- Keeps hands off the belt drive of a grinding spindle, which turns at 2,590 rpm. 120 are needed a year.
- Datum: the spindle's axis and the rear face of the motor plate. The plate is 220 wide and reaches from 85 above the axis to 325 below. It has M6 threads 99 to each side, at 50 above and 290 below.
- The spindle pulley, 125 in diameter, lies on the axis, and the motor pulley, 112, lies 240 below. The belt is 2 thick. The spindle's tail stands 77 out from the plate.
- Tensioning the belt shifts plate and guard up to 8 either way against the spindle.
- Two ribs on the plate stand 70 high. Their outer faces are 82 from the middle, and they run from 30 above the axis to 305 below.
- A panel closes the machine 105 behind the plate.
- Dry, filtered air. The guard comes off only for belt service, with a tool.

The guard has to enclose both pulleys and still clear them when the belt is tensioned. It carries no load, so 1.5 mm DC01 sheet is enough. It is laser-cut, folded and powder coated, which needs no press tool at 120 a year.

One blank folds into a box 176 wide, 390 high and 85 deep inside. That leaves 6 mm beside each rib and 8 mm behind the spindle's tail. The upper end lies 75 above the axis. The belt reaches 62.5 + 2 = 64.5, so 10.5 mm is free, and 2.5 mm remains after the full 8 mm of take-up. The motor pulley moves with the guard, and its belt has 17 mm below it.

The long walls turn outward into flanges, which lie on the plate and take four M6 screws through 6.6 holes. The end walls have no flanges. The corners stay open by about 4 mm, so nothing is welded.

CAD program (build123d, mm):

```python
"""Belt guard."""

from build123d import *

THIN = 1.5
BELT_CENTRES = 240
BELT_GUARD_W = 176
GUARD_SCREWS = [(x, z) for x in (-99, 99) for z in (50, -BELT_CENTRES - 50)]
CLEAR = {4: 4.5, 5: 5.5, 6: 6.6, 8: 9, 10: 11, 12: 13.5, 16: 17.5}
ADD, CUT = Mode.ADD, Mode.SUBTRACT
RIGHT = (1, 0, 0)
REAR = (0, 1, 0)
UP = (0, 0, 1)
CENTRE = [(0, 0)]


def ends(span):
    return sorted(span) if isinstance(span, (tuple, list)) else (-span / 2, span / 2)


def inset(span, by):
    low, high = ends(span)
    return low + by, high - by


def both_sides(half):
    """A whole outline from its half on the positive side."""
    return half + [(-u, *rest) for u, *rest in reversed(half)]


def across(axis, level):
    """The plane across an axis at that level, and the way of the axis."""
    return {"x": (Plane.YZ.offset(level), RIGHT), "y": (Plane.XZ.offset(-level), REAR), "z": (Plane.XY.offset(level), UP)}[axis]


def outline(corners):
    """A sketch through corners (u, v) or (u, v, radius)."""
    with BuildSketch(mode=Mode.PRIVATE) as sketch:
        with BuildLine():
            Polyline([c[:2] for c in corners], close=True)
        make_face()
        for u, v, radius in (c for c in corners if len(c) == 3 and c[2]):
            fillet(sketch.vertices().sort_by_distance((u, v, 0))[0], radius)
    return sketch.sketch


def pull(sketch, axis, span, mode=ADD):
    low, high = ends(span)
    plane, way = across(axis, low)
    add(extrude(plane * sketch, high - low, dir=way, mode=Mode.PRIVATE), mode=mode)


def prism(axis, corners, span, mode=ADD):
    pull(outline(corners), axis, span, mode)


def rounds(axis, d, span, at=CENTRE, mode=ADD):
    with BuildSketch(mode=Mode.PRIVATE) as sketch, Locations(*at):
        Circle(d / 2)
    pull(sketch.sketch, axis, span, mode)


def holes(axis, d, span, at=CENTRE):
    rounds(axis, d, span, at, CUT)


def folded(axis, line, t, span, inside=None, mode=ADD):
    """Sheet of thickness t on the left of line, bent at its corners; the inside radius is t, unless one is given."""
    points, inside = [Vector(*p) for p in line], inside or t
    ways = [(b - a).normalized() for a, b in zip(points, points[1:])]
    near, far = [], []
    for p, before, after in zip(points, ways[:1] + ways, ways + ways[-1:]):
        turn = before.cross(after).Z
        q = p + Vector(UP).cross(before + after) * (t / (1 + before.dot(after)))
        radii = (0, 0) if abs(turn) < 1e-6 else (inside + t, inside) if turn > 0 else (inside, inside + t)
        near.append((p.X, p.Y, radii[0]))
        far.append((q.X, q.Y, radii[1]))
    prism(axis, near + far[::-1], span, mode)


low, high, depth, half = -BELT_CENTRES - 75, 75, 85, BELT_GUARD_W / 2
with BuildPart() as part:
    folded("z", both_sides([(-110, 0), (-half, 0), (-half, depth)]), THIN, inset((low, high), 2 * THIN))
    folded("x", [(0, high), (depth, high), (depth, low), (0, low)], THIN, BELT_GUARD_W - 6)
    holes("y", CLEAR[6], (0, THIN), GUARD_SCREWS)

result = part.part
```
